Design the upper housing of a 23 x 12 mm servo. Origin at the body's centre, z up from the servo's underside, mm.
- Sits on the middle case at z = 19.9, over a lip 16.94 x 10.94 x 0.7. M1.4 screws come up at x ±10.3, y ±4.8 and end at z = 22.9.
- Rests on a mounting plate at z = 20.7, with a 23.4 x 12.4 cut-out. Screws of 2 mm with 5 mm heads: four on 28.4 x 7.1, or two on the centreline 28.4 apart.
- Output at x = 6: wheel 9.7 across up to z = 24.75; bearing 8 x 2 from z = 25.9, needing 0.1 end float, 219 N; 5 mm shaft out through the top. Horns sweep above z = 28.8.
- A tab on the wheel, out to radius 4.84 and up to z = 25.8, spans ±5° plus 0.75 round ends. Stop it at ±97° from +x against 0.74 N m.
- Bush 2.5 x 2 at x = 0, from z = 24.85, 120 N; a 9 mm wheel turns below it.
- 3,000 a year.

Bearing, bush and stop all load this piece, so it is milled from 6061-T6, with every seat cut from the open underside.

The bearing needs height, so a 9.2 mm boss rises 1 mm over the flat top and leaves 0.6 mm of wall round the ring. It ends at z = 28.5, under the horns. The seat is 0.005 over the ring, which slips in, and a relief keeps the shoulder off the inner ring. The bush has a blind seat with 0.65 mm of roof above it.

The stop is a curved track in the roof, whose ends meet the tab's round ends. The bearing's 8.2 mm passage cuts away its inner part, so 165 N lands on about 0.67 mm², or 250 MPa. That is near yield, and the stop is for rare use.

The ears are 1.4 mm thick, with four 2.3 mm holes and open slots 2.4 wide. Over the end away from the output the roof is hollowed to 0.8 mm.

CAD program (build123d, mm):

```python
"""Top case."""

from build123d import *

CASE_L, CASE_W, CASE_H = 23, 12, 27.5
CASE_R = 0.8  # upright corners
TOP_CHAMFER = 0.5
UPPER_SEAM = 19.9
BOSS_D, BOSS_H, BOSS_CHAMFER = 9.2, 1, 0.4
EAR_Z, EAR_T = 20.7, 1.4
EAR_SPAN, EAR_W, EAR_R = 32.2, 11, 2
EAR_BLEND = 1.5  # where an ear's side runs into the corner of the case
EAR_ROOT_R, EAR_EDGE_R = 0.3, 0.2  # the blend of its top into the end wall, and its tumbled edges
EAR_HOLE_D, EAR_HOLE_X, EAR_HOLE_Y, EAR_HOLE_EDGE = 2.3, 28.4, 7.1, 0.15
EAR_SLOT_W, EAR_SLOT_X, EAR_SLOT_R = 2.4, 13.6, 0.3
LIP_L, LIP_W, LIP_R, REBATE_H = 17, 11, 1.5, 0.8  # upper lip and its rebate
SCREW_X, SCREW_Y = 10.3, 4.8
SCREW_D = 1.4
SCREW_PITCH = 0.3
THREAD_DEPTH, CORE_DEPTH = 3.7, 4.6  # in the top case
OUTPUT_X = 6
ARBOR_X = 0
TRAVEL, OVERTRAVEL = 90, 7  # the controller's range each way from neutral, and the way from there to the stops
ROOF_Z = 24.9
GEAR_ROOM_R, GEAR_ROOM_X = 5, -5.5  # a slot from there to the output axis
VAULT_D, VAULT_X, VAULT_Z = 8, -6.5, 26.7  # the roof is hollowed over the motor
TRACK_W, TRACK_Z = 1.5, 25.95  # the stop tab's track, which ends under the upper bearing's seat
END_FLOAT = 0.1  # of the stack on each axis
WHEEL_Z = [(19, 19.5), (19.65, 20.25), (20.4, 21.8), (21.95, 24.75)]  # the last is the output's
BUSH_D = 2.5
UPPER_BUSH_L, UPPER_BUSH_Z = 2, WHEEL_Z[3][1] + END_FLOAT
BUSH_EDGE = 0.05
SHAFT_HOLE = 5.2  # in the boss
TAB_ARC = 5
TRACK_R, TRACK_END = GEAR_ROOM_R - TRACK_W / 2, TRAVEL + OVERTRAVEL + TAB_ARC
UPPER_BEARING, UPPER_BEARING_Z = (5, 8, 2), 25.9
UPPER_RELIEF_D = 6.8
UPPER_RELIEF_H = 0.1
RING_FIT = 0.005  # the bearing's outer ring slips into its seat with this play
UPPER_SEAT_D = UPPER_BEARING[1] + RING_FIT
UPPER_SEAT_Z = UPPER_BEARING_Z + UPPER_BEARING[2] + END_FLOAT
PASSAGE_D = 8.2  # leads the upper bearing through the roof to its seat
ON_FLOOR = (Align.CENTER, Align.CENTER, Align.MIN)
HANGING = (Align.CENTER, Align.CENTER, Align.MAX)
SCREW_PLACES = [(i * SCREW_X, j * SCREW_Y) for i in (-1, 1) for j in (-1, 1)]
EAR_HOLES = [(i * EAR_HOLE_X / 2, j * EAR_HOLE_Y / 2) for i in (-1, 1) for j in (-1, 1)]
BOSS_TOP = CASE_H + BOSS_H


def level(z):
    return Plane.XY.offset(z)


def bore(x, d, z0, z1, lead=0.0):
    """Cuts an upright hole on the centre plane from its mouth z0 to z1."""
    way = 1 if z1 > z0 else -1
    with Locations(Plane((x, 0, z0), z_dir=(0, 0, way))):
        Cylinder(d / 2, abs(z1 - z0), align=ON_FLOOR, mode=Mode.SUBTRACT)
        if lead:
            Cone(d / 2 + lead, d / 2, lead, align=ON_FLOOR, mode=Mode.SUBTRACT)


def case_outline():
    with BuildSketch() as plan:
        RectangleRounded(CASE_L, CASE_W, CASE_R)
    return plan.sketch


def ear_blank():
    with BuildSketch() as plan:
        RectangleRounded(EAR_SPAN, EAR_W, EAR_R)
        add(case_outline())
        fillet([v for v in plan.vertices() if abs(abs(v.Y) - EAR_W / 2) < 1e-6 and abs(v.X) < CASE_L / 2], EAR_BLEND)
    return plan.sketch


def ear_outline():
    with BuildSketch() as plan:
        add(ear_blank())
        for side in (-1, 1):
            with Locations((side * (EAR_SLOT_X + EAR_SLOT_W), 0)):
                SlotCenterToCenter(2 * EAR_SLOT_W, EAR_SLOT_W, mode=Mode.SUBTRACT)
        fillet([v for v in plan.vertices() if abs(abs(v.X) - EAR_SPAN / 2) < 1e-6 and abs(v.Y) < EAR_SLOT_W], EAR_SLOT_R)
    return plan.sketch


def gear_room():
    with BuildSketch() as plan:
        with Locations(((GEAR_ROOM_X + OUTPUT_X) / 2, 0)):
            SlotCenterToCenter(OUTPUT_X - GEAR_ROOM_X, 2 * GEAR_ROOM_R)
    return plan.sketch


def track(angle):
    """The stop tab's track, out to an angle each way."""
    with BuildSketch() as plan:
        with BuildLine():
            middle = CenterArc((0, 0), TRACK_R, -angle, 2 * angle)
        SlotArc(middle, TRACK_W)
    return plan.sketch


def upper_lip(play=0.0):
    with BuildSketch() as plan:
        RectangleRounded(LIP_L - 2 * play, LIP_W - 2 * play, LIP_R - play)
    return plan.sketch


def ear_roots():
    """The blend round the foot of the walls, as far as it lies on the ears."""
    with BuildPart() as roots:
        with Locations((0, 0, EAR_Z + EAR_T)):
            Box(EAR_SPAN, EAR_SPAN, EAR_T / 2, align=HANGING)
        with BuildSketch(level(EAR_Z + EAR_T)):
            add(case_outline())
        extrude(amount=EAR_T)
        fillet(roots.faces().filter_by(Plane.XY).sort_by(Axis.Z)[1].inner_wires()[0].edges(), EAR_ROOT_R)
        with BuildSketch(level(EAR_Z)):
            add(ear_outline())
            offset(amount=-EAR_EDGE_R)
        extrude(amount=2 * EAR_T, mode=Mode.INTERSECT)
    return roots.part


with BuildPart() as top:
    with BuildSketch(level(EAR_Z)):
        add(ear_outline())
    extrude(amount=EAR_T)
    fillet(top.edges().filter_by(Plane.XY), EAR_EDGE_R)
    with BuildSketch(level(UPPER_SEAM)):
        add(case_outline())
    extrude(amount=CASE_H - UPPER_SEAM)
    add(ear_roots())
    chamfer(top.edges().group_by(Axis.Z)[-1], TOP_CHAMFER)
    with Locations((OUTPUT_X, 0, CASE_H)):
        Cylinder(BOSS_D / 2, BOSS_H, align=ON_FLOOR)
    chamfer(top.edges().group_by(Axis.Z)[-1], BOSS_CHAMFER)
    with Locations(*[Plane((x, y, z), z_dir=(0, 0, way)) for x, y in EAR_HOLES for z, way in ((EAR_Z, -1), (EAR_Z + EAR_T, 1))]):
        CounterSinkHole(EAR_HOLE_D / 2, EAR_HOLE_D / 2 + EAR_HOLE_EDGE, EAR_T / 2, 90)
    with BuildSketch(level(UPPER_SEAM)):
        add(gear_room())
    extrude(amount=ROOF_Z - UPPER_SEAM, mode=Mode.SUBTRACT)
    with BuildSketch(level(UPPER_SEAM)):  # rebate for the middle case's lip
        add(upper_lip())
    extrude(amount=REBATE_H, mode=Mode.SUBTRACT)
    extrude(Pos(OUTPUT_X, 0, ROOF_Z) * track(TRACK_END), amount=TRACK_Z - ROOF_Z, dir=(0, 0, 1), mode=Mode.SUBTRACT)
    bore(VAULT_X, VAULT_D, ROOF_Z, VAULT_Z)
    bore(OUTPUT_X, PASSAGE_D, ROOF_Z, TRACK_Z)
    bore(OUTPUT_X, UPPER_SEAT_D, TRACK_Z, UPPER_SEAT_Z, (PASSAGE_D - UPPER_SEAT_D) / 2)
    bore(OUTPUT_X, UPPER_RELIEF_D, UPPER_SEAT_Z, UPPER_SEAT_Z + UPPER_RELIEF_H)
    bore(OUTPUT_X, SHAFT_HOLE, UPPER_SEAT_Z, BOSS_TOP)
    bore(ARBOR_X, BUSH_D, ROOF_Z, UPPER_BUSH_Z + UPPER_BUSH_L, BUSH_EDGE)
    with Locations(*[(x, y, UPPER_SEAM) for x, y in SCREW_PLACES]):  # M1.4
        Cylinder(SCREW_D / 2, THREAD_DEPTH, align=ON_FLOOR, mode=Mode.SUBTRACT)
        Cylinder((SCREW_D - SCREW_PITCH) / 2, CORE_DEPTH, align=ON_FLOOR, mode=Mode.SUBTRACT)

result = top.part
```
